A robot arm carries a 60 kg humanoid figure on a tube, and this flange joins the tube to the arm. Two are needed a year.

The arm's steel face is 160 mm across. It has a centring bore of 63 mm, 8 mm deep, and six M10 threads on a 125 mm circle, at 0°, 60° and so on. A hole for a 10 mm dowel lies on the same circle at 270°. The tube is 100 mm outside and 56 mm inside, with six M8 threads in its end on an 82 mm circle at the same angles. A bracket for cable boxes lies on the figure's side of the flange and needs two M6 threads, 70 mm from the axis at 150° and 210°. When the wrist brakes at its peak, the joint sees up to 2,000 N m of bending.

Both neighbours need centring, so the flange has a spigot on each face: 62.96 mm for the arm, 6 mm high, and 55.96 mm for the tube, 4 mm high. They are turned from a sawn disc of 6061, which is light and can be anodised.

The body is 18 mm thick and covers the arm's full 160 mm face. The M10 screws go in from the figure's side, outside the tube. The M8 screws come from the arm's side, so their heads are sunk 10 mm and the face stays flat. At 2,000 N m the worst M8 is pulled with 4 x 2,000 / (6 x 0.082) = 16 kN. That alone is about 235 N/mm² under a bare head, close to the 240 N/mm² or so that this aluminium bears, so the inner ring is the part to watch. The screws must also be tightened harder than this pull, or the joint opens. At 25 kN, which class 12.9 screws hold, a bare head would press with 25,000 / 69 = 360 N/mm², half as much again as the aluminium bears, and sink in.

Each M8 head therefore sits on a hardened washer, 16 mm across and 1.6 mm thick, which brings the pressure down to 25,000 / 137 = 180 N/mm². The counterbores are 17 mm wide and 10 mm deep to take it: head and washer together are 9.6 mm high, so they stay 0.4 mm below the face.

The dowel hole is 9.97 mm, a press fit, so the dowel stays with the flange. A 40 mm hole runs through the middle.

The model, in build123d:

```python
"""Adapter flange."""

import math
from collections import namedtuple
from build123d import *

PITCH = {2: 0.4, 2.5: 0.45, 3: 0.5, 4: 0.7, 5: 0.8, 6: 1, 8: 1.25, 10: 1.5, 12: 1.75, 16: 2}  # ISO 261, coarse
TAP_DRILL = {2: 1.6, 2.5: 2.05, 3: 2.5, 4: 3.3, 5: 4.2, 6: 5, 8: 6.8, 10: 8.5, 12: 10.2, 16: 14}
CLEAR = {2: 2.4, 2.5: 2.9, 3: 3.4, 4: 4.5, 5: 5.5, 6: 6.6, 8: 9, 10: 11, 12: 13.5, 16: 17.5, 24: 26}  # ISO 273, medium
HEAD = {2: (3.8, 1.5), 2.5: (4.5, 2), 3: (5.5, 2.5), 4: (7, 3), 5: (8.5, 4), 6: (10, 5), 8: (13, 6), 10: (16, 8), 12: (18, 10), 16: (24, 14)}  # ISO 4762: head, key
SLIP = 0.04
LEAD_IN = 0.5
X, Y, Z = Vector(1, 0, 0), Vector(0, 1, 0), Vector(0, 0, 1)


def facing(origin, normal, across=None):
    """The plane through origin that looks along normal."""
    return Plane(origin=origin, z_dir=normal, x_dir=across or (Y if abs(normal.X) > 0.9 else X))


def polar(radius, angle):
    return radius * math.cos(math.radians(angle)), radius * math.sin(math.radians(angle))


def ring(circle, count, start=0):
    """Places evenly spaced on a bolt circle."""
    return [polar(circle / 2, start + 360 * k / count) for k in range(count)]


def polygon(corners):
    """A face through corners (x, y), or (x, y, radius) where the corner is rounded."""
    turns = []
    for before, corner, after in zip([corners[-1], *corners], corners, [*corners[1:], corners[0]]):
        here = Vector(*corner[:2])
        if len(corner) == 2:
            turns.append([here])
            continue
        back, on = ((Vector(*p[:2]) - here).normalized() for p in (before, after))
        half = math.radians(back.get_angle(on)) / 2
        run, rise = corner[2] / math.tan(half), corner[2] / math.sin(half) - corner[2]
        turns.append([here + back * run, here + (back + on).normalized() * rise, here + on * run])
    return joined(turns)


def joined(turns):
    """The face that corners (one point) and arcs (three points) bound when lines join them."""
    edges = []
    for turn, after in zip(turns, [*turns[1:], turns[0]]):
        if len(turn) == 3:
            edges.append(Edge.make_three_point_arc(*turn))
        if (after[0] - turn[-1]).length > 1e-6:
            edges.append(Edge.make_line(turn[-1], after[0]))
    face = Face(Wire(edges))
    return face if face.normal_at().Z > 0 else -face


def spun(profile, plane=Plane.XY):
    """The solid of a profile (radius, height[, rounding]) revolved about the plane's normal."""
    return plane * Solid.revolve(Plane.XZ * polygon(profile), 360, Axis.Z)


def stepped(outside, inside=(), edge=LEAD_IN):
    """The profile of a turned piece from its steps (diameter, from, to), outside and inside, with its outer corners chamfered."""
    corners = [p for d, a, b in outside for p in ((d / 2, a), (d / 2, b))]
    corners += [p for d, a, b in inside[::-1] for p in ((d / 2, b), (d / 2, a))] or [(0, outside[-1][2]), (0, outside[0][1])]
    profile = []
    for before, here, after in zip([corners[-1], *corners], corners, [*corners[1:], corners[0]]):
        back, on = Vector(*before) - Vector(*here), Vector(*after) - Vector(*here)
        if here[0] > 0 and on.cross(back).Z > 0 and min(back.length, on.length) > 2 * edge > 0:
            profile += [tuple(Vector(*here) + way.normalized() * edge)[:2] for way in (back, on)]
        else:
            profile.append(here)
    return profile


Holes = namedtuple("Holes", "plane spots d depth thread sink fine", defaults=(0, None, None))


def tapped(plane, spots, size, thread, through=False):
    return Holes(plane, spots, size, thread if through else thread + math.ceil(2.5 * PITCH[size]), thread)


def passing(plane, spots, size, depth, sunk=0):
    return Holes(plane, spots, CLEAR[size], depth, 0, (HEAD[size][0] + (1 if size < 8 else 2), sunk) if sunk else None)


def drill(*patterns):
    """Cuts patterns of holes from the part that is being built."""
    tools = []
    for holes in patterns:
        steps = [holes.sink] if holes.sink else []
        steps += [(holes.d, holes.thread)] if holes.thread else []
        if holes.depth > holes.thread:
            steps.append((TAP_DRILL[holes.d] if holes.thread else holes.d, holes.depth))
        tops = [0, *(depth for _, depth in steps)]
        tool = spun([(0, 0), *(p for (d, depth), top in zip(steps, tops) for p in ((d / 2, -top), (d / 2, -depth))), (0, -tops[-1])])
        tools += [holes.plane.location * Pos(x, y) * tool for x, y in holes.spots]
    add(tools, mode=Mode.SUBTRACT)


def turned(profile, *patterns, cuts=()):
    with BuildPart() as part:
        revolve(Plane.XZ * polygon(profile), Axis.Z)
        if cuts:
            add(list(cuts), mode=Mode.SUBTRACT)
        if patterns:
            drill(*patterns)
    return part.part


FLANGE_D, FLANGE_CIRCLE, FLANGE_CENTRE, FLANGE_DOWEL = 160, 125, 63, 10
FLANGE_HOLES = tapped(Plane.XY, ring(FLANGE_CIRCLE, 6), 10, 18)
FLANGE_DOWEL_HOLE = Holes(Plane.XY, [polar(FLANGE_CIRCLE / 2, 270)], FLANGE_DOWEL + 0.04, 12)
ADAPTER_BOLTS = ring(82, 6)
ADAPTER_BORE = 56
ADAPTER_HIGH = 18
ADAPTER_PILOT = 6
ADAPTER_FACE = Plane.XY.offset(ADAPTER_HIGH)
ADAPTER_FLANGE_STEPS = [(FLANGE_CENTRE - SLIP, -ADAPTER_PILOT, 0), (FLANGE_D, 0, ADAPTER_HIGH), (ADAPTER_BORE - SLIP, ADAPTER_HIGH, ADAPTER_HIGH + 4)]
ADAPTER_FLANGE_BORE = [(40, -ADAPTER_PILOT, ADAPTER_HIGH + 4)]
ADAPTER_FLANGE_HOLES = passing(ADAPTER_FACE, FLANGE_HOLES.spots, 10, ADAPTER_HIGH)
ADAPTER_COLUMN_SINK = (17, 10)  # diameter and depth: takes a hardened washer, 16 x 1.6, under each M8 head
ADAPTER_COLUMN_HOLES = passing(facing((0, 0, 0), -Z), ADAPTER_BOLTS, 8, ADAPTER_HIGH)._replace(sink=ADAPTER_COLUMN_SINK)
ADAPTER_DOWEL_HOLE = Holes(ADAPTER_FACE, FLANGE_DOWEL_HOLE.spots, FLANGE_DOWEL - 0.03, ADAPTER_HIGH)
BRACKET_BOLTS = [polar(70, turn) for turn in (150, 210)]
ADAPTER_BRACKET_HOLES = tapped(ADAPTER_FACE, BRACKET_BOLTS, 6, ADAPTER_HIGH, through=True)

result = turned(stepped(ADAPTER_FLANGE_STEPS, ADAPTER_FLANGE_BORE), ADAPTER_FLANGE_HOLES, ADAPTER_COLUMN_HOLES, ADAPTER_DOWEL_HOLE, ADAPTER_BRACKET_HOLES)
```
